The thigh of a walking exoskeleton telescopes, and is locked by three M6 × 16 screws. They pass the outer tube's rear wall and a slot in the inner slide; something inside the slide must receive them and clamp its wall.

Measured from the thigh's centreline, y rearward:
- The slide's inner rear face is at y = 31. The slot in it is 6.6 mm wide and 116 long. Toward the knee the face is milled 0.5 mm deeper; at the thigh's shortest setting that begins at the lowest screw's axis.
- The screws lie on the slot's middle, 15 mm apart, and their heads seat at y = 41.
- A board tray moves past inside; its nearest face is at y = 24.5.
- The joint must not slip under 1.77 kN along the thigh.
- The slide is aluminium and must not be dented. Staff reset the length for each patient, so the threads are used often.

One for each leg: 100 a year.

Threads that are used for every patient should not be in aluminium, and three loose nuts would turn and dent the slide. One plate of 304 with three M6 threads answers both.

Between the slide's wall and the tray there is 6.5 mm. I take 6 mm plate: the threads are one diameter long, the 16 mm screws end flush with its far side, and 0.5 mm stays free.

At 20 mm wide it bears 6.7 mm on each side of the slot; at 50 long it reaches 10 mm past the outer screws. With about 6 kN in each screw it presses on some 670 mm² with 27 MPa, which aluminium takes without a mark. At the shortest setting its lowest 10 mm lie over the milled end and bear on nothing. That leaves 2 × 6.7 × 40 = 536 mm² and 34 MPa on average; as the screws then pull 5 mm off the middle of those 40, the edge sees about 34 × (1 + 6 × 5 / 40) = 59 MPa, still far below yield. Counting only the friction between slide and tube, at 0.15 the joint holds 0.15 × 18 = 2.7 kN, one and a half times the load.

The outline is cut by laser with 4 mm corners, tapped and tumbled.

The part in build123d (millimetres):

```python
"""Thigh nut plate. The origin is where the thigh's centreline meets the height of the hip axis; y points rearward and z up along the thigh."""

from dataclasses import dataclass, replace
from build123d import *

CUT = Mode.SUBTRACT
HERE = Location()
BACK = (0, 1, 0)


def frame(origin, z, x=None):
    return Plane(origin, x_dir=x, z_dir=z).location


CAP, BUTTON, SUNK = "ISO4762", "ISO7380", "ISO10642"
PITCH = {3: 0.5, 4: 0.7, 5: 0.8, 6: 1, 8: 1.25}
CLEARANCE = {3: 3.4, 4: 4.5, 5: 5.5, 6: 6.6, 8: 9}  # ISO 273 medium
HEAD = {CAP: {3: 5.5, 4: 7, 5: 8.5, 6: 10, 8: 13}, BUTTON: {3: 5.7, 4: 7.6, 5: 9.5, 6: 10.5, 8: 14}, SUNK: {d: 2.24 * d for d in PITCH}}


@dataclass(frozen=True)
class Screws:
    """A pattern of like screws. Each seat lies under a head, z pointing out; grip is what they pass before their thread bites."""
    kind: str
    d: int
    length: int
    grip: float
    seats: list
    sink: float = 0  # depth of the counterbore

    def at(self, *places):
        return replace(self, seats=[place * seat for place in places for seat in self.seats])

    def clear(self, wider=0):
        """Cuts the clearance holes, with their countersinks or counterbores."""
        r, head = (CLEARANCE[self.d] + wider) / 2, (HEAD[self.kind][self.d] + wider) / 2
        mouth = [(r, r - head), (head, 0)] if self.kind == SUNK else [(r, 0), (head + 0.25, 0)] if self.sink else [(r, 0)]
        top = [(mouth[-1][0], self.sink)] if self.sink else []
        turn([(0, -self.grip), (r, -self.grip), *mouth, *top, (0, self.sink)], CUT, self.seats)

    def tap(self, depth=None):
        """Cuts the tapped holes, 3 pitches past the tips unless a depth is given."""
        end = self.grip + depth if depth else self.length + 3.1 * PITCH[self.d]
        turn([(0, -self.grip), (self.d / 2, -self.grip), (self.d / 2, -end), (0, -end)], CUT, self.seats)


def screws(kind, d, length, grip, out, points, sink=0):
    return Screws(kind, d, length, grip, [frame(p, out) for p in points], sink)


TUBE = 78
SLIDE_STOCK = 73
SLIDE_WALL = 5.5
SLIDE_BORE = SLIDE_STOCK - 2 * SLIDE_WALL
THIGH_NUT, THIGH_WASHER = (20, 50, 6), 2
THIGH_CLAMP = screws(BUTTON, 6, 16, 10, BACK, [(0, TUBE / 2 + THIGH_WASHER, z) for z in (-236, -251, -266)])


def outline(points):
    """A polygon with rounded corners."""
    area = sum(a[0] * b[1] - a[1] * b[0] for a, b in zip(points, points[1:] + points[:1]))
    face = Face(Wire.make_polygon([p[:2] for p in (points if area > 0 else points[::-1])]))
    for x, y, *radius in points:
        if radius and radius[0]:
            face = face.fillet_2d(radius[0], [face.vertices().sort_by_distance((x, y, 0))[0]])
    return face


def box(x0, x1, y0, y1, r=0):
    return outline([(x0, y0, r), (x1, y0, r), (x1, y1, r), (x0, y1, r)])


def oblong(width, height, r=0, x=0, y=0):
    return box(x - width / 2, x + width / 2, y - height / 2, y + height / 2, r)


def prism(plane, faces, start, end, mode, at):
    """Sketches the faces on a plane and extrudes them from start to end."""
    plane = Plane(at * plane.offset(start).location)
    with BuildSketch(plane) as sketch:
        add(faces)
    extrude(sketch.sketch, amount=end - start, dir=plane.z_dir, mode=mode)


def along_y(faces, y0, y1, mode=Mode.ADD, at=HERE):
    prism(Plane.XZ, faces, -y1, -y0, mode, at)


def turn(profile, mode=Mode.ADD, places=(HERE,)):
    """Revolves a face, or a profile of (radius, z), about the z axis of each place."""
    if isinstance(profile, list):
        points = []
        for before, (r, z, *size), after in zip(profile[-1:] + profile, profile, profile[1:] + profile[:1]):
            corner = Vector(r, z)
            points += [corner + (Vector(*p[:2]) - corner).normalized() * size[0] for p in (before, after)] if size else [corner]
        profile = Face(Wire.make_polygon(points))
    with BuildPart(mode=Mode.PRIVATE) as round_body:
        with BuildSketch(Plane.XZ):
            add(profile)
        revolve(axis=Axis.Z)
    add([place * round_body.solid() for place in places], mode=mode)


def thigh_clamp_face():
    return oblong(*THIGH_NUT[:2], 4, 0, THIGH_CLAMP.seats[1].position.Z)


def end(bench, on, by, at, out, row, **more):
    return {"on": on, "by": by, "at": bench.point(at), "out": bench.way(out), "row": bench.way(row), **more}


with BuildPart() as plate:
    along_y(thigh_clamp_face(), SLIDE_BORE / 2 - THIGH_NUT[2], SLIDE_BORE / 2)
    THIGH_CLAMP.tap()

result = plate.part
```
